Design the driven link of a parallelogram that raises a crawler's camera. One sits on each end of the lift shaft, 240 a year, the same piece left and right.

Datum is the shaft's centre, with the link folded level and pointing forward. The shaft ends in a 12 mm hexagon, 5.05 long, closed by a washer that tightens on the shaft. One corner of the hexagon points aft and 3.5 degrees down. The front pivot is 250 forward, with a bush 10 across. A flat lid lies 14 below the datum; the folded link must come to rest on it near the front, as the lift's zero. Two clips for a 5 mm cable, each with an M3 screw, sit 116 and 136 forward, 3.5 below the datum.

Peak torque is 30 N m, and one link may have to take all of it. It works wet, in sewage.

Everything here lies in one plane, so I laser-cut the link from 5 mm stainless 304 plate. At 5.00 thick it leaves 0.05 mm under the washer, which then clamps the shaft without pinching the link. Plate is rolled only to within a tenth or two, so blanks that come thicker are ground to between 4.95 and 5.00. Afterwards the bush's seat is reamed, the hexagon broached and the clips' holes are tapped.

The outline tapers from 25 mm high at the shaft to 17.4 at the front pivot, as the bending does. Through the hexagon the section modulus is 5 x (25^3 - 12^3) / (6 x 25) = 463 mm3. With all 30 N m on one link that gives 65 MPa, well within what 304 bears.

The link's edge would clear the lid, so a rounded heel reaches down 13.9 mm, 220 forward of the shaft. So far out, a small height error hardly changes the zero angle.

Both links carry the two M3 threads for the clips, which keeps them one piece.

The model, in CadQuery:

```python
"""Lower link."""

import math
import cadquery as cq

AXLE_Z = 75
HULL_HIGH = 86
HULL_TOP = AXLE_Z + HULL_HIGH / 2
LID_T = 6
LID_TOP = HULL_TOP + LID_T
LINK, LINK_T, LIFT_ANGLE = 250, 5, 53  # link length and travel
LOWER_PIVOT = (82, 138)
SHAFT_Z = LOWER_PIVOT[1]
PLAY = 0.1
LINK_HEX = 12
HEEL = 30
CLIP_SCREWS = [(-116, -3.5), (-136, -3.5)]
CRANK_TURN = LIFT_ANGLE / 2


def blob(*circles):
    """The taut outline round circles (x, y, r), given counterclockwise."""
    touch = []
    for (ax, ay, ar), (bx, by, br) in zip(circles, circles[1:] + circles[:1]):
        a = math.atan2(by - ay, bx - ax) - math.acos((ar - br) / math.hypot(bx - ax, by - ay))
        touch.append((a, (ax + ar * math.cos(a), ay + ar * math.sin(a)), (bx + br * math.cos(a), by + br * math.sin(a))))
    outline = cq.Workplane("XY").moveTo(*touch[-1][2])
    for (x, y, r), (a0, _, _), (a1, end, onward) in zip(circles, touch[-1:] + touch[:-1], touch):
        mid = a0 + (a1 - a0) % (2 * math.pi) / 2
        outline = outline.threePointArc((x + r * math.cos(mid), y + r * math.sin(mid)), end).lineTo(*onward)
    return outline.close()


def make_lower_link():
    """From the lift shaft. Folded, it rests on the lid with its heel; the controller takes its zero there."""
    heel = blob((HEEL - LINK, 0, 8), (HEEL - LINK, LID_TOP + PLAY + 5 - SHAFT_Z, 5)).extrude(LINK_T)
    return (
        blob((-LINK, 0, 8.7), (0, 0, 12.5))
        .extrude(LINK_T)
        .union(heel)
        .pushPoints([(-LINK, 0)])
        .circle(5)
        .cutThruAll()
        .pushPoints(CLIP_SCREWS)
        .circle(1.5)
        .cutThruAll()
        .transformed(rotate=(0, 0, CRANK_TURN))
        .polygon(6, LINK_HEX + 0.05, circumscribed=True)
        .cutThruAll()
    )


result = make_lower_link()
```
